Spent paraffin from a tissue processor, up to 4.7 litres or about 3.7 kg at 65 C and with traces of xylene, runs into this tray, which is drawn out forwards when full and thrown away with the wax in it. It slides on two rails whose inner edges are 148.5 mm apart, between side guides 202.5 mm apart that reach from 98 to 122 mm above the rails; the bay is 303 mm long, and the filling spout ends 119 mm above the rails. The tray is drawn out over an open flap that lies 1.5 mm below the tops of the rails, and the edge of a steel divider runs under the middle of its floor, 7 mm below them. A flat plastic lid, 296 x 198 mm with a filling hole, is heat-sealed on top, and 400 trays a year go out with new machines.

The tray is used once, so it should take little material and a cheap tool, yet carry hot wax. Thermoformed HDPE suits this: it stands 65 C, and the lid can be heat-sealed to it. The wall is 1 mm.

Inside it measures about 276 x 180 x 103 mm, which makes 5 litres and leaves a few millimetres above a full charge. With the lid on it is 105 mm high, 14 mm below the spout.

The rim is 198 mm wide, so it runs between the guides with 2.25 mm on each side. It leaves a flat band of about 3.5 mm or more for sealing the lid.

The sides slope 3 degrees to release from the tool. The upright corners have 18 mm radii and the floor's edge 10 mm, because the sheet would thin at sharp corners. That still leaves 157 mm of flat floor across the 148.5 mm between the rails. How far the thin floor sags between them when hot is still to be tested. With only 1.5 mm down to the flap and 7 mm to the divider, the test must also show that a full, hot tray slides out without catching on either.

The part in CadQuery (millimetres):

```python
"""Wax tray."""

from math import radians, tan
import cadquery as cq

WAX_TRAY_H = 104
WAX_TRAY_WALL = 1
WAX_TRAY_RIM = (296, 198)


def drafted(z0, z1, length, width, r, draft):
    """A block with round corners that narrows from z0 to z1."""
    d = abs(z1 - z0) * tan(radians(draft))
    start = cq.Sketch().rect(length, width).vertices().fillet(r)
    end = cq.Sketch().rect(length - 2 * d, width - 2 * d).vertices().fillet(r)
    return (
        cq.Workplane("XY", origin=(0, 0, z0))
        .placeSketch(start, end.moved(cq.Location(cq.Vector(0, 0, z1 - z0))))
        .loft(ruled=True)
    )


def wax_tray_body(w):
    """The tray upside down, as it is formed, less w all over."""
    top = WAX_TRAY_WALL - w
    flange = cq.Workplane("XY", origin=(0, 0, -10)).rect(340, 240).extrude(top + 10)
    return (
        drafted(-10, WAX_TRAY_H - w, 2 * (142 - w), 2 * (94 - w), 18 - w, 3)
        .faces(">Z")
        .edges()
        .fillet(10 - w)
        .union(flange)
        .edges(cq.selectors.BoxSelector((-145, -97, top - 0.1), (145, 97, top + 0.1)))
        .fillet(2 + w)
    )


rim = cq.Workplane("XY").rect(*WAX_TRAY_RIM).extrude(WAX_TRAY_H)

result = wax_tray_body(0).cut(wax_tray_body(WAX_TRAY_WALL)).intersect(rim)
```
